- Joins a lapping machine's upper plate to what lifts and turns it.
- Datum: the plate's flat back and its axis. The plate has a 380 mm bore and eight M12 threads on a 640 mm circle, from 43°.
- Six lifting posts with M16 studs 20 mm long, on a 520 mm circle, from 30°.
- Four driving brackets at radius 155, from 45°, each held by two M8 screws 64 mm apart, which need threads 18 mm deep.
- Sixteen slurry feeds continue into 8 mm holes in the plate: eight at radius 228 from 8°, eight at 322 from 28°. Their hose fittings have M10 x 1 threads.
- A 220 mm drum passes through the middle. Further fittings begin at radius 400.
- Lift 11.3 kN; torque 900 N m. Slurry splashes.
- 40 a year.

The plate must stay flat, so the face bolted to it has to be flat too. I plasma-cut a ring from S235 plate and turn it all over, then drill and tap it in one setting. S235 rusts under slurry, so the ring is painted; only the threads, the feed holes, the spigot's rim, and the seats of the plate, posts, brackets and screw heads stay bare, as paint under a seat creeps and slackens the screws. The feed holes will rust, so flush them after a standstill, before work is loaded.

It is 700 mm across, which covers the 640 mm screw circle and stays inside the outer hose fittings. The 250 mm bore passes the drum with 15 mm all round. A spigot 3 mm high enters the plate's bore with 0.12 mm of play and centres it.

Thickness follows the threads: 22 mm holds the full 20 mm stud of each post. Over the spigot it is 25 mm, so the brackets' M8 holes end blind with 7 mm left. Strength is no issue: 900 N m on eight screws at 320 mm is 350 N each. The lift pulls harder, yet 11.3 kN is only 1.4 kN on each screw and 1.9 kN on each post.

The sixteen feeds are 8 mm holes right through, tapped M10 x 1 for 11 mm at the top.

The part in build123d (millimetres):

```python
"""Plate flange."""

from math import acos, atan2, cos, degrees, radians, sin, tan
from typing import NamedTuple
from build123d import *

CUT = Mode.SUBTRACT
LOW = (Align.CENTER, Align.CENTER, Align.MIN)


class Screws(NamedTuple):
    """A pattern of like screws; each seat lies under a head, with z pointing out of the work."""
    d: float
    length: float
    seats: list
    norm: str = "ISO4762"


class Gear(NamedTuple):
    """Normal module, teeth and helix angle, right-handed if positive."""
    m: float
    z: int
    helix: float = 0

    @property
    def r(self):
        return self.m * self.z / 2 / cos(radians(self.helix))


def polar(r, angle):
    return r * cos(radians(angle)), r * sin(radians(angle))


def level(z):
    return Pos(0, 0, z)


def turn(angle):
    return Rot(0, 0, angle)


def circle_of(pcd, count, start=0, at=Location()):
    return [at * turn(start + 360 * k / count) * Pos(pcd / 2, 0, 0) for k in range(count)]


def grid_of(xs, ys, at=Location()):
    return [at * Pos(x, y, 0) for x in xs for y in ys]


def pair(half, middle=0):
    return middle - half, middle + half


def centres(a, b):
    return a.r + b.r


def meshed(gear, phase, other, direction):
    """How far the other gear, which lies in that direction, is turned to mesh."""
    return direction + 180 + 180 / other.z - (phase - direction) * gear.z / other.z


CLEARANCE = {3: 3.2, 4: 4.5, 5: 5.5, 6: 6.6, 8: 9, 10: 11, 12: 13.5, 16: 17.5}
CAP_HEAD = {4: (7, 3), 5: (8.5, 4), 6: (10, 5), 8: (13, 6), 10: (16, 8), 12: (18, 10), 16: (24, 14)}  # across, key
PITCH = {3: 0.5, 4: 0.7, 5: 0.8, 6: 1, 8: 1.25, 10: 1.5, 12: 1.75, 16: 2, 24: 3}
PILOT = 0.12  # off a pilot over 300 across
DRUM_GEAR, DRUM_PINION = Gear(4, 147), Gear(4, 33)
CENTRE_GEAR, IDLER, CENTRE_PINION = Gear(4, 104), Gear(4, 48), Gear(4, 24)
COUNTER_X = centres(DRUM_GEAR, DRUM_PINION)
IDLER_R = centres(CENTRE_GEAR, IDLER)
IDLER_ANGLE = degrees(acos((IDLER_R ** 2 + COUNTER_X ** 2 - centres(IDLER, CENTRE_PINION) ** 2) / (2 * IDLER_R * COUNTER_X)))
IDLER_X, IDLER_Y = polar(IDLER_R, IDLER_ANGLE)
IDLER_TURN = meshed(CENTRE_PINION, 0, IDLER, degrees(atan2(IDLER_Y, IDLER_X - COUNTER_X)))
CENTRE_MESH, CENTRE_PITCH = meshed(IDLER, IDLER_TURN, CENTRE_GEAR, IDLER_ANGLE + 180), 360 / CENTRE_GEAR.z
DRIVER_TURN = CENTRE_MESH + CENTRE_PITCH * round((24 - CENTRE_MESH) / CENTRE_PITCH)
PLATE_BORE = 380
PLATE_T = 50
WORK_Z = 1128
WAFER_T = 0.625
UPPER_Z = WORK_Z + WAFER_T
HEAD = turn(DRIVER_TURN - 45) * level(UPPER_Z + PLATE_T)  # the upper plate's back; what it carries is measured from here
HUB_D, HUB_BORE, HUB_T, HUB_SPIGOT = 700, 250, 22, 3
HUB_SCREWS = Screws(12, 40, circle_of(640, 8, 43, HEAD * level(HUB_T)))
POST_PCD = 520
POST_STUD = 16
POSTS = circle_of(POST_PCD, 6, 30, HEAD * level(HUB_T))
HOSE_SETS = 8
BARB_THREAD = 10
BARB_TAPPED = 11
FEED_HOLE = 8
HOSE_ROUTES = {"outer": (-5, 492, 8, 0), "inner": (6.25, 228, 8, HUB_T), "second": (17.5, 322, 28, HUB_T), "third": (28.75, 410, 39, 0)}  # angle at the hose's upper end; radius, angle and height over the plate's back at its lower end
PLATE_BARBS = [at for _, r, angle, z in HOSE_ROUTES.values() for at in circle_of(2 * r, HOSE_SETS, angle, HEAD * level(z))]
LOCK_R = 155
LOCKS = circle_of(2 * LOCK_R, 4, 45, HEAD * level(HUB_T))
LOCK_FOOT_T = 12
LOCK_HOLES = grid_of((0,), pair(32), level(LOCK_FOOT_T))
LOCK_SCREWS = Screws(8, 25, [at * hole for at in LOCKS for hole in LOCK_HOLES])


def about(place):
    """Within this, sizes are given in the machine's frame while the piece is built about its own origin, which lies at place."""
    return Locations(place.inverse())


def outline(points):
    """A face from corners (x, y) or (x, y, radius)."""
    corners = []
    for before, here, after in zip([points[-1], *points[:-1]], points, [*points[1:], points[0]]):
        p = Vector(*here[:2])
        if len(here) < 3 or not here[2]:
            corners.append((p,))
            continue
        a, b = (Vector(*before[:2]) - p).normalized(), (Vector(*after[:2]) - p).normalized()
        half = acos(a.dot(b)) / 2
        corners.append((p + a * here[2] / tan(half), p + (a + b).normalized() * here[2] * (1 / sin(half) - 1), p + b * here[2] / tan(half)))
    edges = []
    for corner, after in zip(corners, [*corners[1:], corners[0]]):
        if len(corner) == 3:
            edges.append(Edge.make_three_point_arc(*corner))
        if (after[0] - corner[-1]).length > 1e-6:
            edges.append(Edge.make_line(corner[-1], after[0]))
    return Face(Wire(edges))


def turned(profile, mode=Mode.ADD):
    """Revolves a profile of (diameter, z) or (diameter, z, fillet) about z."""
    add(revolve(Plane.XZ * outline([(p[0] / 2, *p[1:]) for p in profile]), Axis.Z, mode=Mode.PRIVATE), mode=mode)


def disc(d, z0, z1, mode=Mode.ADD):
    with Locations((0, 0, z0)):
        Cylinder(d / 2, z1 - z0, align=LOW, mode=mode)


def drill(seats, d, depth, above=0):
    with Locations(*seats):
        disc(d, -depth, above, CUT)


def counterbore(screws):
    return CAP_HEAD[screws.d][0] + 2


def clear(screws, sunk=0):
    """Clearance holes, counterbored where the seats lie under the face."""
    drill(screws.seats, CLEARANCE[screws.d], screws.length)
    if sunk:
        drill(screws.seats, counterbore(screws), 0, sunk)


def tapped_depth(screws):
    return screws.length + round(3.5 * PITCH[screws.d] + 0.4)


def tap(screws, depth=None):
    drill(screws.seats, screws.d, depth or tapped_depth(screws))


with BuildPart() as flange:
    turned([(HUB_BORE, -HUB_SPIGOT), (PLATE_BORE - PILOT, -HUB_SPIGOT), (PLATE_BORE - PILOT, 0), (HUB_D, 0), (HUB_D, HUB_T - 2), (HUB_D - 4, HUB_T), (HUB_BORE, HUB_T)])
    with about(HEAD):
        clear(HUB_SCREWS)
        tap(LOCK_SCREWS)
        drill(POSTS, POST_STUD, HUB_T)
        drill(PLATE_BARBS, BARB_THREAD, BARB_TAPPED)
        drill(PLATE_BARBS, FEED_HOLE, HUB_T + HUB_SPIGOT)

result = flange.part
```
